For the pan and tilt drives of a camera head, design the worm that a small stepper motor turns. It drives a 48-tooth bronze wheel, module 1, pressure angle 20 degrees, 31 mm between axes. The wheel must not turn the worm back when the motor is off.

Measured along the axis from the wheel's centre: two bearings of 10 × 19 × 5 mm sit at −25 to −20 and at 21 to 26, and their inner rings are 12.9 mm across. The motor's 5 mm shaft reaches in from the positive end as far as +4, with a flat from +4 to +19 that lies 2 mm from the axis. Everything goes in through a 19 mm bore.

The wheel pushes along the worm with 167 N; motor torque is 0.4 N m. Greased. Two per head, 120 a year.

Holding without a brake needs a small lead angle. The centre distance leaves a pitch diameter of 14, and a single start then gives atan(1/14) = 4.1 degrees. It holds while friction stays above 0.07.

It is turned from C45 bar in one piece with its journals, and the thread is cut with a form tool. The tip is 16 mm, so the worm passes the 19 mm bore. Beside the thread the body necks down to 11.2 mm, just under the root, where the tool runs out. Both thread ends are bevelled at 45 degrees so that no thin edge remains, which leaves 15 mm at full depth.

Shoulders of 12.6 mm bear on the inner rings only, so the bearings take the 167 N and the motor's shaft does not. The motor's shaft enters a 24 mm deep bore, and an M3 set screw at +17.3 presses on its flat.

CAD program (CadQuery, mm):

```python
"""Worm."""

import math
import cadquery as cq

LEAD_IN = 0.5  # chamfer of the worm's two shaft ends
BEARINGS = {"6800": (10, 19, 5, 12.9)}
SNUG = 0.01
MODULE = 1
WORM_PITCH_D = 14
PRESSURE_ANGLE = 20
WORM_LEAD = math.pi * MODULE
WORM_JOURNAL, _, WORM_BEARING_WIDE, _ = BEARINGS["6800"]
WORM_FAR, WORM_NEAR, WORM_THREAD, WORM_RELIEF, WORM_SHOULDER, WORM_NECK = -25, 26, 10, 15, 12.6, 11.2
WORM_TIP_D, WORM_ROOT_D = WORM_PITCH_D + 2 * MODULE, WORM_PITCH_D - 2.5 * MODULE
WORM_BEVEL = (WORM_TIP_D - WORM_NECK) / 2  # at 45 degrees, so that the thread's ends run out blunt
WORM_TURNS = math.ceil(WORM_THREAD / WORM_LEAD)  # of the groove, each way from the middle
GROOVE_FOOT = WORM_LEAD / 2 - 2.5 * MODULE * math.tan(math.radians(PRESSURE_ANGLE))
WORM_OUTSIDE = [
    (WORM_JOURNAL + SNUG, WORM_FAR), (WORM_JOURNAL + SNUG, WORM_FAR + WORM_BEARING_WIDE), (WORM_SHOULDER, WORM_FAR + WORM_BEARING_WIDE),
    (WORM_SHOULDER, -WORM_RELIEF), (WORM_NECK, -WORM_RELIEF), (WORM_NECK, -WORM_THREAD), (WORM_TIP_D, WORM_BEVEL - WORM_THREAD),
    (WORM_TIP_D, WORM_THREAD - WORM_BEVEL), (WORM_NECK, WORM_THREAD), (WORM_NECK, WORM_RELIEF), (WORM_SHOULDER, WORM_RELIEF),
    (WORM_SHOULDER, WORM_NEAR - WORM_BEARING_WIDE), (WORM_JOURNAL + SNUG, WORM_NEAR - WORM_BEARING_WIDE), (WORM_JOURNAL + SNUG, WORM_NEAR),
]
STEPPER_SHAFT = 5
STEPPER_SHAFT_LONG = 24
WORM_SET_TAP_D = 3
WORM_SET_TAP_Z = 17.3

outer = WORM_TIP_D / 2 + 0.2
mouth = GROOVE_FOOT / 2 + (outer - WORM_ROOT_D / 2) * math.tan(math.radians(PRESSURE_ANGLE))
groove = (
    cq.Workplane("XZ")
    .polyline([(WORM_ROOT_D / 2, -GROOVE_FOOT / 2), (outer, -mouth), (outer, mouth), (WORM_ROOT_D / 2, GROOVE_FOOT / 2)])
    .close()
    .sweep(cq.Wire.makeHelix(WORM_LEAD, WORM_LEAD, WORM_PITCH_D / 2), isFrenet=True)
)

worm = (
    cq.Workplane("YZ")
    .polyline([(0, WORM_FAR), *[(d / 2, z) for d, z in WORM_OUTSIDE], (0, WORM_NEAR)])
    .close()
    .revolve(360, (0, 0), (0, 1))
    .faces("<Z or >Z")
    .edges()
    .chamfer(LEAD_IN)
)
for k in range(-WORM_TURNS, WORM_TURNS):
    worm = worm.cut(groove.translate((0, 0, k * WORM_LEAD)))

socket = cq.Workplane("XY", origin=(0, 0, WORM_NEAR)).circle(STEPPER_SHAFT / 2).extrude(-STEPPER_SHAFT_LONG)
set_tap = (
    cq.Workplane("YZ", origin=(-WORM_SHOULDER / 2, 0, WORM_SET_TAP_Z))
    .circle(WORM_SET_TAP_D / 2)
    .extrude(WORM_SHOULDER / 2 - 1.5)
)

result = worm.cut(socket).cut(set_tap)
```
